A robot's rubber track is driven by two discs bolted back to back on the track's middle plane. This is the disc on the hull's side. Distances in mm from that plane.

- The track has a row of lugs on each side: pitch 59 along its cords, which lie 2.5 under the inner face. The lugs are 22 high; halfway up they are 24.5 long, along the track, and span 22 to 35.
- The mating disc sends nine M5 screws through on a 142 circle, reaching 13.5 into this one. There must be no nuts.
- Hub: a 39.96 spigot, with its shoulder at 10. Six M5 screws pass through on a 51 circle.
- Torque up to 103.5 N m both ways, shared by the two rows.
- Grit and mud. The yearly need is 120.

Nine screws suggest nine teeth, and the pitch agrees: 9 x 59 = 531 mm is a cord circle of 84.5 mm radius. The disc is therefore 164 mm across, with the cords 2.5 mm above it.

Disc and teeth are one piece of 6061, turned from a slice and milled, then hard anodised against grit. The disc is 10 mm thick, up to the hub's shoulder. From it stand round teeth, 17 mm across, that end 35 mm from the middle plane and so cover most of the lugs' flanks. At peak torque one tooth takes 103.5 / 0.071 / 2 = 729 N. About 19 mm from its root that is 29 MPa.

Each tooth sits over a screw, so the M5 thread runs through the disc into the tooth's root, 15 mm deep, and needs no nut. The bore is 40 mm and the six hub holes 5.5. A shallow ring groove, 94 to 110 mm across, is cut in the toothed face.

CAD program (CadQuery, mm):

```python
"""Inner sprocket."""

import cadquery as cq

PITCH = {3: 0.5, 4: 0.7, 5: 0.8, 6: 1, 8: 1.25, 10: 1.5}  # ISO coarse threads
CLEAR = {3: 3.4, 4: 4.5, 5: 5.5, 6: 6.6, 8: 9, 10: 11}  # ISO 273 clearance holes
LEAD_IN = 0.5
SPROCKET_D, DISC_T, TEETH, TOOTH_CIRCLE = 164, 10, 9, 142
TOOTH_D, TOOTH_TOP, TOOTH_M, TOOTH_TAP = 17, 35, 5, 15
SPROCKET_RING, SPROCKET_RING_DEPTH = (94, 110), 4
HUB_SPIGOT_D = 40
HUB_BOLTS = 6
HUB_CIRCLE = 51
HUB_M = 5


def tap_core(m):
    return round(m - PITCH[m] + 0.01, 1)


def tap_drill_depth(m, depth):
    return depth + 3 * PITCH[m]


def tapped(m, depth):
    """A blind thread up from z = 0, with its pilot hole and the drill's point."""
    core, floor = tap_core(m), tap_drill_depth(m, depth)
    return (
        cq.Workplane("XZ")
        .polyline([
            (0, 0),
            (m / 2, 0),
            (m / 2, depth),
            (core / 2, depth),
            (core / 2, floor),
            (0, floor + 0.18 * core),
        ])
        .close()
        .revolve(360, (0, 0, 0), (0, 1, 0))
    )


def sprocket_disc():
    disc = (
        cq.Workplane("XY")
        .circle(SPROCKET_D / 2)
        .circle(HUB_SPIGOT_D / 2)
        .extrude(DISC_T)
        .edges("%CIRCLE")
        .chamfer(LEAD_IN)
    )
    groove = (
        cq.Workplane("XY", origin=(0, 0, DISC_T))
        .circle(SPROCKET_RING[1] / 2)
        .circle(SPROCKET_RING[0] / 2)
        .extrude(-SPROCKET_RING_DEPTH)
    )
    teeth = (
        cq.Workplane("XY", origin=(0, 0, DISC_T))
        .polarArray(TOOTH_CIRCLE / 2, 0, 360, TEETH)
        .circle(TOOTH_D / 2)
        .extrude(TOOTH_TOP - DISC_T)
    )
    bolts = (
        cq.Workplane("XY")
        .polarArray(HUB_CIRCLE / 2, 0, 360, HUB_BOLTS)
        .circle(CLEAR[HUB_M] / 2)
        .extrude(DISC_T)
    )
    return disc.cut(groove).union(teeth).cut(bolts)


thread = tapped(TOOTH_M, TOOTH_TAP).val()
threads = (
    cq.Workplane("XY")
    .polarArray(TOOTH_CIRCLE / 2, 0, 360, TEETH)
    .eachpoint(lambda loc: thread.moved(loc))
)

result = sprocket_disc().cut(threads)
```
